- One of two uprights that carry a crane boom's tilt pin.
- Datum: the tilt axis, on the face toward the boom.
- Bearing: 20 × 42 × 12 mm, flush with that face. The pin ends level with the bearing's outer side.
- Below: a base block, its top 162 mm and its bottom 214 mm down, with four M8 threads 188 mm down, at 10 and 30 mm either side of centre, each 14 mm deep.
- Under the base block: a clamp collar, 14 mm thick. This part covers its side, 0.5 mm clear.
- A brake stud, 8 mm, passes through 138 mm down. A 21 mm thrust bearing sits on the outer face there.
- Above: an M8 screw into a tie bar at 115 mm, and the pivot screw of a link rod at 80 mm, with 13 mm of M8 thread, entering from outside.
- Load: 0.8 kN down, plus a hand-tightened brake.
- Used outdoors. 150 a year.

The bearing sets the thickness. It needs a 12 mm seat, and I want the outside closed against dirt. With 16 mm of aluminium 6061 there is room for the seat, a 34 mm relief 1 mm deeper so that pin and inner ring don't rub, and a 3 mm floor. The link screw's 13 mm thread also fits.

I mill it from flat bar and anodise it. The outline follows the loads: 84 mm wide at the base, a 46 mm radius round the bearing, and a 32 mm wide ear up to the tie bar. The ear carries only the tie bar and the link.

The M8 heads sit in counterbores 8.5 mm deep, below the outer face. That leaves 7.5 mm under each head, and a 20 mm screw reaches 12.5 mm into the base. The brake stud's hole is a plain 8.2 mm, with flat metal round it for the thrust bearing.

CAD program (OpenSCAD, mm):

```openscad
// Far cheek.

$fn = 96;

CLEAR_8 = 9;
TILT_BEARING = [20, 27, 42, 12];
BASE_L = 84;
BASE_H = 52;
BASE_DROP = 162;
BASE_SCREW_X = [-30, -10, 10, 30];
CHEEK_T = 16;
CHEEK_R = 46;
EAR_W = 32;
LEVEL_RISE = 115;  // heights of the tie bar's screw and the link rod's pivot
LINK_RISE = 80;
ARC_R = 138;
CLAMP_T = 14;
CHEEK_DROP = BASE_DROP + BASE_H + CLAMP_T;

CHEEK_SCREWS = [
    for (x = BASE_SCREW_X) [x, -BASE_DROP - BASE_H / 2],
    [0, LEVEL_RISE]
];
COUNTERBORE_D = 14;
COUNTERBORE_DEPTH = 8.5;

// where the round head meets the leg and the ear
leg_x = BASE_L / 2;
ear_x = EAR_W / 2;

eps = 0.01;

module profile() {
    offset(r = -12) offset(delta = 12) {
        circle(r = CHEEK_R);

        // leg
        offset(r = 3) offset(delta = -3)
            translate([-leg_x, -CHEEK_DROP])
                square([BASE_L, CHEEK_DROP]);

        // ear
        translate([-ear_x, 0])
            square([EAR_W, LEVEL_RISE]);
        translate([0, LEVEL_RISE])
            circle(r = ear_x);
    }
}

// hole down from the front face
module hole(d, depth = CHEEK_T + eps) {
    translate([0, 0, -depth])
        cylinder(d = d, h = depth + eps);
}

difference() {
    translate([0, 0, -CHEEK_T])
        linear_extrude(height = CHEEK_T)
            profile();

    // screw holes, counterbored from the back
    for (p = CHEEK_SCREWS)
        translate(p) {
            hole(CLEAR_8);
            translate([0, 0, -CHEEK_T - eps])
                cylinder(d = COUNTERBORE_D, h = COUNTERBORE_DEPTH + eps);
        }

    // bearing seat and its relief, then the brake stud's hole and the link's tapped hole
    hole(TILT_BEARING[2], TILT_BEARING[3]);
    hole(34, TILT_BEARING[3] + 1);
    translate([0, -ARC_R]) hole(8.2);
    translate([0, LINK_RISE]) hole(8);
}
```
